On a tracked mower, each track hangs on an upright side plate fixed to the outside of a frame rail. This part stiffens the inner corner between the plate and the rail's underside. Datum: that corner.

- The rail is 30 mm wide, inward from the plate.
- The plate runs straight down for 96 mm.
- Outside the plate, two gussets brace it to the track's beam, in line with two of these parts. Each is 4 mm thick and 70 mm high, tapering from 40 mm wide near its foot to 6 mm at its top, 30 mm below the rail's underside.
- When the cutting deck is raised, its top is 78 mm below the rail and its side 20 mm in from the plate. It can float 3 mm sideways.
- A weld bead runs along the corner.
- Worst case, the whole machine stands on one track: 124 N m tips the plate, shared by three of these parts.
- Outdoors, wet and muddy.
- 3,600 a year.

The part has to be deep at the rail, where the moment arrives, and slim at the bottom, where the raised deck passes. A tapered plate does both: 93 mm high, 27 mm wide at the rail and 8 mm at the foot. At the deck's height it is about 11 mm wide. That leaves 9 mm to the deck, or 6 mm when the deck has floated over. A plate 27 mm wide all the way down would foul the deck by 7 mm.

It is laser cut from 4 mm S235, flat, with no bend. The inner corner is cut off by 6 mm to clear the weld bead, so 21 mm of edge bears on the rail. If three knees took the whole moment, each would carry 41 N m, and 41,300 / (4 x 21² / 6) = 140 MPa, below the steel's 235. Lower down, the knees alone would be too weak: at the deck's height the same sum gives 41,300 / (4 x 11.3² / 6) = 485 MPa. There the two gussets carry the moment, 62 N m each. They are 31.5 mm wide at that height, and 62,000 / (4 x 31.5² / 6) = 94 MPa.

The part in FreeCAD (millimetres):

```python
"""Knee. Hangs under the rail; its foot leaves room for the raised deck."""

import FreeCAD as App
import Part
from FreeCAD import Vector

PLATE_T = 4
KNEE_W = 27
KNEE_H = 93
KNEE_FOOT = 8
RIB_RELIEF = 6

corners = [
    Vector(0, -KNEE_H, 0),
    Vector(KNEE_FOOT, -KNEE_H, 0),
    Vector(KNEE_W, -RIB_RELIEF, 0),
    Vector(KNEE_W, 0, 0),
    Vector(RIB_RELIEF, 0, 0),
    Vector(0, -RIB_RELIEF, 0),
]
profile = Part.Face(Part.makePolygon(corners + corners[:1]))
knee = profile.extrude(Vector(0, 0, PLATE_T))

result = knee
Part.show(result)
```
